Background: the housing between a robot's upright arm and its forearm. It carries two drives. Every kilogram here loads the shoulder, 875 mm away, which has almost no torque to spare.

Requirements, from the elbow axis and the robot's centre plane:
- Reducer on the elbow axis: 136 mm body, 170 mm flange seated 18 mm toward the arm, twelve M8 on 154 mm; peak 1250 N m.
- Its motor: 110 mm pilot, four M8 on 145 mm, face 95 mm from the reducer's seat, on the far side.
- Forearm axis: 220 mm above, square to the elbow axis. Its bearing is 165 mm outside and 22 mm wide, with ten M5 on 148 mm and its front face 68 mm ahead.
- Forearm drive pinion: slants 16 degrees down on the motor's side, 13 mm ahead of the elbow axis and 15 mm above the forearm axis, in 52 mm bearings.
- Both gear rooms hold grease.
- 300 a year.

Weight decides the material: A356 weighs 38% of iron, and each kilogram saved spares the shoulder 8.6 N m. Two bores at right angles, a slanted gear housing and closed grease rooms call for a cored casting. At 300 a year sand moulds suit it.

The lower half is a box of about 214 x 133 mm round the reducer, with the motor in a recess on one side. The upper half is a round hub for the forearm. Its bearing seat is bored from the rear, so the bearing goes in from there and its ten screws pull it against a shoulder.

Aluminium threads need length. The reducer's M8 threads are 19 mm deep, and the bearing's M5 threads run right through the hub's front wall. They open from the grease room to the outside, so their screws go in with a sealing thread locker.

The slanted housing ends in one milled face, 105 mm from the forearm axis. The pinion's inner bearing seat is bored from that face, square to it, so a cover on the face can hold the outer bearing in line.

The model, in CadQuery:

```python
"""Elbow."""

import math
import cadquery as cq

ELBOW_OFFSET = 220
STOCK = 3  # on the machined faces of castings
SEAT_PLAY = 0.02  # on the seats of the screwed crossed roller bearings
LEAD_IN = 0.8
DOWEL = 6
LARGE_DOWEL = 10
DOWEL_PRESS = 0.02
ZERO_PIN, ZERO_DEPTH = 4, 6  # each axis has two reamed holes that line up at its zero, for a gauge's pins
PITCH = {3: 0.5, 4: 0.7, 5: 0.8, 6: 1, 8: 1.25, 10: 1.5, 12: 1.75, 16: 2}
PLUG_D, PLUG_PITCH, PLUG_LENGTH = 8, 1, 8  # DIN 906 taper plug
TAP_DRILL = {3: 2.5, 4: 3.3, 5: 4.2, 6: 5, 8: 6.8, 10: 8.5, 12: 10.2, 16: 14}
DRILL_POINT = 140


class Motor:
    """An AC servo with brake and absolute encoder, on a standard square flange."""

    def __init__(self, pilot, circle):
        self.pilot = pilot
        self.circle = circle


MOTOR_13 = Motor(pilot=110, circle=145)  # axes 1 and 3


class Reducer:
    """A two-stage cycloidal reducer with its own main bearings; heights count from the seat of the case's flange."""

    def __init__(self, flange_d, body_d, pilot, case_screws):
        self.flange_d = flange_d
        self.body_d = body_d
        self.pilot = pilot
        self.case_screws = case_screws  # count, circle, thread, first angle


REDUCER_3 = Reducer(flange_d=170, body_d=136, pilot=34, case_screws=(12, 154, 8, 15))
STUD_THREAD = 6
STUD_LENGTH = 9
ELBOW_FRONT, ELBOW_REAR, ELBOW_BOTTOM, ELBOW_NEAR, ELBOW_FAR = -90, 124, -114, -88, 45
MOTOR_3_Y, POCKET_Y = -77, -68
REDUCER_3_Y = 18
HUB_R, HUB_NOSE_R, HUB_FRONT, HUB_REAR, HUB_FLAT = 113, 84, -91, 76, 93
BEARING_4 = (80, 165, 22)
BEARING_4_X = -68
BEARING_4_CIRCLES = (97, 148)
SLANT = 16
PAD_4 = 105
PINION_4_AT = (-13, 15)
PINION_4_CUPS = (90, 146)  # the backs of its bearings' outer rings
GEAR_COVER = [(-52, 101, 12), (-90, 30, 14), (-87, -86, 14), (-46, -104, 14), (-10, -102, 14), (52, -44, 14), (68, -10, 14), (47, 71, 12)]


class Taper:
    """A taper roller bearing to ISO 355."""

    def __init__(self, outside):
        self.outside = outside


B32205 = Taper(outside=52)
SEAL_4 = (110, 130, 12)


def plane(origin, normal, x_dir=None):
    x_dir = x_dir or ((0, 1, 0) if abs(normal[0]) == 1 else (1, 0, 0))
    return cq.Plane(cq.Vector(*origin), cq.Vector(*x_dir), cq.Vector(*normal))


def level(z, way=1, x=0, y=0):
    return plane((x, y, z), (0, 0, way))


def across(y, way=1, x=0, z=0):
    return plane((x, y, z), (0, way, 0))


def along(x, way=1, y=0, z=0):
    return plane((x, y, z), (way, 0, 0))


def moved(on, x=0, y=0, z=0, flip=False):
    """The plane shifted in its own axes, then turned over."""
    origin = on.origin + on.xDir * x + on.yDir * y + on.zDir * z
    return cq.Plane(origin, on.xDir, on.zDir * (-1 if flip else 1))


def polar(r, angle):
    return r * math.cos(math.radians(angle)), r * math.sin(math.radians(angle))


def circle_of(count, d, first=0):
    return [polar(d / 2, first + 360 * k / count) for k in range(count)]


def outline(corners):
    """A sketch through corners (x, y) or (x, y, radius)."""
    points = [c[:2] for c in corners]
    sketch = cq.Sketch().polygon([*points, points[0]])
    for x, y, radius in (c for c in corners if len(c) == 3):
        sketch = sketch.reset().vertices(cq.selectors.NearestToPointSelector((x, y, 0))).fillet(radius)
    return sketch.reset()


def oblong(x0, x1, y0, y1, radius=0):
    return [(x, y, radius) if radius else (x, y) for x, y in ((x0, y0), (x1, y0), (x1, y1), (x0, y1))]


def cut_square(side, corner):
    """A square with its corners cut off."""
    a, b = side / 2, side / 2 - corner
    return [(a, -b), (a, b), (b, a), (-b, a), (-a, b), (-a, -b), (-b, -a), (b, -a)]


def prism(on, corners, start, end, taper=0):
    """The outline extruded between two heights above the plane."""
    return cq.Workplane(moved(on, z=start)).placeSketch(outline(corners)).extrude(end - start, taper=taper)


def lathe(on, profile):
    """The half section (radius, height) revolved about the plane's normal."""
    section = cq.Plane(on.origin, on.xDir, on.yDir * -1)
    return cq.Workplane(section).placeSketch(outline(profile)).revolve(360, (0, 0, 0), (0, 1, 0))


SIDE = cq.Plane.XZ()  # sketches in x and z; heights count toward -y


def holes(on, points, d, depth, drill, drill_depth, through=False, head=0):
    """Like holes that go in against the plane's normal. head: a countersink's diameter."""
    r = d / 2
    point = 0 if through else drill / 2 / math.tan(math.radians(DRILL_POINT / 2))
    top = [(head / 2, 0), (r, r - head / 2)] if head else [(r, 0)]
    pilot = [(drill / 2, -depth), (drill / 2, -drill_depth)] if drill_depth > depth else []
    hole = lathe(cq.Plane.XY(), [(0, 0), *top, (r, -depth), *pilot, (0, -drill_depth - point)]).val()
    return cq.Workplane(on).pushPoints(points).eachpoint(lambda place: hole.moved(place), True)


def tapped(on, points, size, depth, through=False, head=0):
    return holes(on, points, size, depth, TAP_DRILL[size], depth + (0 if through else 3 * PITCH[size]), through, head)


def grease_way(on, point, way):
    """The way goes on behind the plug's thread."""
    return holes(on, [point], PLUG_D, PLUG_LENGTH + 3, PLUG_D - PLUG_PITCH, way)


def reamed(on, points, d, depth):
    return holes(on, points, d, depth, round(d) - 0.2, depth + 1.5)


def dowel_holes(on, points, d, length):
    """Each takes half of a dowel."""
    return reamed(on, points, d, length / 2 + 1)


def zero_hole(on, through=0):
    """Reamed as deep as it is drilled, as in a drill jig."""
    depth = through or ZERO_DEPTH
    return holes(on, [(0, 0)], ZERO_PIN, depth, ZERO_PIN - 0.2, depth, bool(through), ZERO_PIN + 1)


def face_off(on, width, height, radius, above=STOCK + 1):
    """A milled rectangle with round corners, that only faces."""
    return prism(on, oblong(-width / 2, width / 2, -height / 2, height / 2, radius), 0, above)


def seat(on, d, depth, lead_in=LEAD_IN):
    r, c, above = d / 2, lead_in, 1
    mouth = [(r, -c), (r + c, 0), (r, 0)] if c else []
    return lathe(on, [(0, -depth), (r, -depth), *mouth, (r, above), (0, above)])


def spot_face(on, d, above=STOCK + 1):
    return cq.Workplane(on).circle(d / 2).extrude(above)


def motor_holes(motor):
    return circle_of(4, motor.circle, 45)


def screw_circle(screws):
    count, d, _, first = screws
    return circle_of(count, d, first)


def dowel_place(screws):
    """Between the first two screws of a circle."""
    count, d, _, first = screws
    return [polar(d / 2, first + 180 / count)]


CLAMP_SCREWS = [(-28, 0), (28, 0)]
LARGE_DOWEL_LENGTH = 24
MOTOR_PAD, PAD_ROOT, PAD_DRAFT = cut_square(136, 13), 12, 3  # of motors 2 and 3; the outline lies at its root
ZERO_3 = ELBOW_BOTTOM - 3.5
AXIS_3, AXIS_4 = across(0), along(0, z=ELBOW_OFFSET)
MOTOR_3_AT, REDUCER_3_AT = across(MOTOR_3_Y, -1), across(REDUCER_3_Y)
SLANTED = plane((0, 0, ELBOW_OFFSET), (0, *polar(-1, SLANT)))
PINION_4_AXIS = moved(SLANTED, *PINION_4_AT)
HUB_NOSE, HUB_TAIL = moved(AXIS_4, z=HUB_FRONT, flip=True), moved(AXIS_4, z=HUB_REAR)
GEAR_COVER_SCREWS = [(-47, 84), (38, 61), (-78, 32), (-76, -79), (-8, -90), (44, -40)]
GEAR_COVER_DOWELS = [(-5, 77), (18, -62)]
BEARING_4_SCREWS = circle_of(10, BEARING_4_CIRCLES[1])
TAIL_LID_D, TAIL_LID_SCREWS = 184, circle_of(6, 175, 30)
ELBOW_CLAMP, CASING_AT, CASING_SCREWS = along(ELBOW_REAR - 1.5, y=-20), across(ELBOW_FAR), [(12, -112), (-36, -89)]
CASING_STUDS = [(36, 93), (-44, 93)]
ZERO_4_X, GREASE_4 = -54, (-18, -103)
MOTOR_3_WALL = 23
ELBOW_CUTS = {
    "arm face": face_off(across(ELBOW_FAR, z=-10), 220, 210, 60),
    "flange room": seat(across(ELBOW_FAR), REDUCER_3.flange_d + 1, ELBOW_FAR - REDUCER_3_Y, 0.4),
    "reducer seat": seat(REDUCER_3_AT, REDUCER_3.body_d, 14),
    "reducer threads": tapped(REDUCER_3_AT, screw_circle(REDUCER_3.case_screws), 8, 19),
    "reducer dowel": dowel_holes(REDUCER_3_AT, dowel_place(REDUCER_3.case_screws), LARGE_DOWEL, LARGE_DOWEL_LENGTH),
    "casing threads": tapped(CASING_AT, CASING_SCREWS, 5, 8),
    "casing stud threads": tapped(CASING_AT, CASING_STUDS, STUD_THREAD, STUD_LENGTH),
    "zero hole 3": zero_hole(across(38, z=ZERO_3), 38),
    "zero hole 4": zero_hole(level(ELBOW_OFFSET + HUB_R - 1, x=ZERO_4_X)),
    "motor face": face_off(MOTOR_3_AT, 140, 140, 8),
    "motor seat": seat(MOTOR_3_AT, MOTOR_13.pilot, MOTOR_3_WALL),
    "motor threads": tapped(MOTOR_3_AT, motor_holes(MOTOR_13), 8, 16),
    "nose face": spot_face(HUB_NOSE, 2 * HUB_NOSE_R + 8),
    "seal seat": seat(HUB_NOSE, SEAL_4[1], SEAL_4[2] + 1),
    "bearing threads": tapped(HUB_NOSE, BEARING_4_SCREWS, 5, BEARING_4_X - HUB_FRONT + STOCK, True),
    "tail face": spot_face(HUB_TAIL, TAIL_LID_D + 10, 12),
    "bearing seat": seat(HUB_TAIL, BEARING_4[1] + SEAT_PLAY, HUB_REAR - BEARING_4_X),
    "tail threads": tapped(HUB_TAIL, TAIL_LID_SCREWS, 4, 10),
    "cover face": face_off(moved(SLANTED, -5, 10, PAD_4), 200, 232, 8, above=22),
    "pinion seat": seat(moved(PINION_4_AXIS, z=PAD_4), B32205.outside, PAD_4 - PINION_4_CUPS[0]),
    "pinion way": seat(moved(PINION_4_AXIS, z=PINION_4_CUPS[0]), 40, 16, 0),
    "cover threads": tapped(moved(SLANTED, z=PAD_4), GEAR_COVER_SCREWS, 5, 12),
    "cover dowels": reamed(moved(SLANTED, z=PAD_4), GEAR_COVER_DOWELS, DOWEL - DOWEL_PRESS, 8.2),
    "accessory threads": tapped(along(ELBOW_FRONT, -1, -15), [(0, -41), (0, 0), (0, 41)], 6, 10, head=7.2),
    "clamp seat": face_off(ELBOW_CLAMP, 84, 24, 7),
    "clamp threads": tapped(ELBOW_CLAMP, CLAMP_SCREWS, 5, 11),
    "grease 3 in": grease_way(level(ELBOW_BOTTOM + 0.5, -1), (0, 38), 44),
    "grease 3 out": grease_way(plane((90, -38, 104), (60, 0, 56), (0, 1, 0)), (0, 0), 68),
    "grease 4 in": grease_way(CASING_AT, GREASE_4, 15),
    "grease 4 out": grease_way(level(ELBOW_OFFSET + HUB_R + 10), (18, 0), 42),
}
ELBOW_SIDE = [(ELBOW_FRONT, ELBOW_BOTTOM, 52), (ELBOW_REAR, ELBOW_BOTTOM, 52), (ELBOW_REAR, 68, 40), (HUB_REAR - 8, 128, 20), (HUB_REAR - 8, 200), (ELBOW_FRONT + 8, 200), (ELBOW_FRONT + 8, 135, 20), (ELBOW_FRONT, 110, 20)]


def elbow_body():
    body = prism(SIDE, ELBOW_SIDE, 0, -ELBOW_FAR, taper=1).union(prism(SIDE, ELBOW_SIDE, 0, -ELBOW_NEAR, taper=1))
    body = body.faces("<Y").edges().fillet(3)
    body = body.faces(">Y").edges().fillet(3)
    body = body.cut(prism(SLANTED, oblong(-150, 150, -107, 150), PAD_4 - 2, PAD_4 + 60))  # the cutter runs out in this cast step
    pocket = [(ELBOW_FRONT + 10, ELBOW_BOTTOM + 10, 42), (ELBOW_REAR - 10, ELBOW_BOTTOM + 10, 42), (ELBOW_REAR - 10, 60, 20), (ELBOW_REAR - 26, 76, 12), (ELBOW_FRONT + 10, 76, 12)]
    body = body.cut(prism(SIDE, pocket, -POCKET_Y, -ELBOW_NEAR + 1, taper=-2))  # motor 3's pocket
    rim = cq.selectors.BoxSelector(
        (ELBOW_FRONT + 8, ELBOW_NEAR - 1, ELBOW_BOTTOM + 8), (ELBOW_REAR - 8, ELBOW_NEAR + 1, 78), boundingbox=True
    )
    body = body.edges(rim).fillet(3)
    body = body.union(prism(MOTOR_3_AT, MOTOR_PAD, -PAD_ROOT, STOCK, taper=PAD_DRAFT))
    body = body.union(lathe(AXIS_3, [(0, ELBOW_FAR), (-ELBOW_FRONT - 4, ELBOW_FAR), (-ELBOW_FRONT - 5, ELBOW_FAR + STOCK), (0, ELBOW_FAR + STOCK)]))
    hub = (
        lathe(AXIS_4, [(0, HUB_FRONT - STOCK), (HUB_NOSE_R, HUB_FRONT - STOCK), (HUB_NOSE_R, HUB_FRONT + 6), (HUB_R, -22, 90), (HUB_R, 34, 120), (HUB_R - 12, HUB_REAR, 8), (TAIL_LID_D / 2, HUB_REAR), (TAIL_LID_D / 2, HUB_REAR + STOCK), (0, HUB_REAR + STOCK)])
        .cut(prism(SIDE, oblong(-100, 100, 100, 340), -HUB_FLAT, -HUB_R - 1))  # flat that clears the lower arm
        .cut(prism(SIDE, oblong(-100, 100, 100, 140), -ELBOW_FAR, -HUB_R - 1))  # room for the loop casing
        .cut(prism(SLANTED, oblong(-100, 100, -100, 100), PAD_4, HUB_R + 1))
    )
    body = body.union(hub)
    root = outline([(x, min(y, 80), r) for x, y, r in GEAR_COVER])
    rise = cq.Location(cq.Vector(0, 0, PAD_4 + STOCK - 0.5 - 30))
    housing = cq.Workplane(moved(SLANTED, z=30)).placeSketch(root, outline(GEAR_COVER).moved(rise)).loft()
    body = body.union(housing)  # housing of axis 4's pinion
    for x0, x1, half, top in ((-8, 44, 20, HUB_R + 10), (ZERO_4_X - 8, ZERO_4_X + 8, 8, HUB_R - 1)):  # boss of the upper grease plug, and zero mark of axis 4
        for y in (-half, half):
            body = body.union(prism(SIDE, oblong(x0, x1, ELBOW_OFFSET + 88, ELBOW_OFFSET + top, 3), 0, y, taper=1.5))
    return body.union(prism(SIDE, oblong(-46, 10, ELBOW_BOTTOM - 9, ELBOW_BOTTOM + 6, 3), 0, -38, taper=2))  # zero mark of axis 3


def elbow_room():
    case_r, pilot_r, seat_r, back = REDUCER_3.body_d / 2, MOTOR_13.pilot / 2, BEARING_4[1] / 2, REDUCER_3_Y - REDUCER_3.pilot
    room = lathe(AXIS_3, [(0, ELBOW_NEAR - 20), (pilot_r - STOCK, ELBOW_NEAR - 20), (pilot_r - STOCK, MOTOR_3_Y + MOTOR_3_WALL), (case_r + 5, MOTOR_3_Y + MOTOR_3_WALL, 4), (case_r + 5, back - 2, 4), (case_r + 2, back + 4), (case_r + 2, REDUCER_3_Y - 13), (case_r - STOCK, REDUCER_3_Y - 13),
                          (case_r - STOCK, REDUCER_3_Y + STOCK), (REDUCER_3.flange_d / 2 - 2, REDUCER_3_Y + STOCK), (REDUCER_3.flange_d / 2 - 2, ELBOW_FAR + 25), (0, ELBOW_FAR + 25)])
    room = room.union(lathe(AXIS_4, [(0, HUB_FRONT - 25), (SEAL_4[1] / 2 - 4, HUB_FRONT - 25), (SEAL_4[1] / 2 - 4, BEARING_4_X + STOCK), (seat_r - STOCK, BEARING_4_X + STOCK), (seat_r - STOCK, BEARING_4_X + 22), (seat_r + 2, BEARING_4_X + 26), (seat_r + 2, HUB_REAR - 22),
                                     (seat_r - STOCK, HUB_REAR - 16), (seat_r - STOCK, HUB_REAR + 25), (0, HUB_REAR + 25)]))
    room = room.union(prism(cq.Plane.XY(), oblong(-36, 52, -52, 32, 14), 95, ELBOW_OFFSET))  # sump under the hypoid ring
    for x, z, r in ((87, -69, 21), (89, 61, 18)):  # hollows in the rear corners
        room = room.union(lathe(across(0, 1, x, z), [(0, POCKET_Y + 14), (r - 3, POCKET_Y + 14, 8), (r, ELBOW_FAR + 10), (0, ELBOW_FAR + 10)]))
    return room.union(prism(SIDE, oblong(91, 106, -66, 58), -ELBOW_FAR - 10, -POCKET_Y - 18, taper=1))


piece = elbow_body().cut(elbow_room())
for cut in ELBOW_CUTS.values():
    piece = piece.cut(cut)

result = piece
```
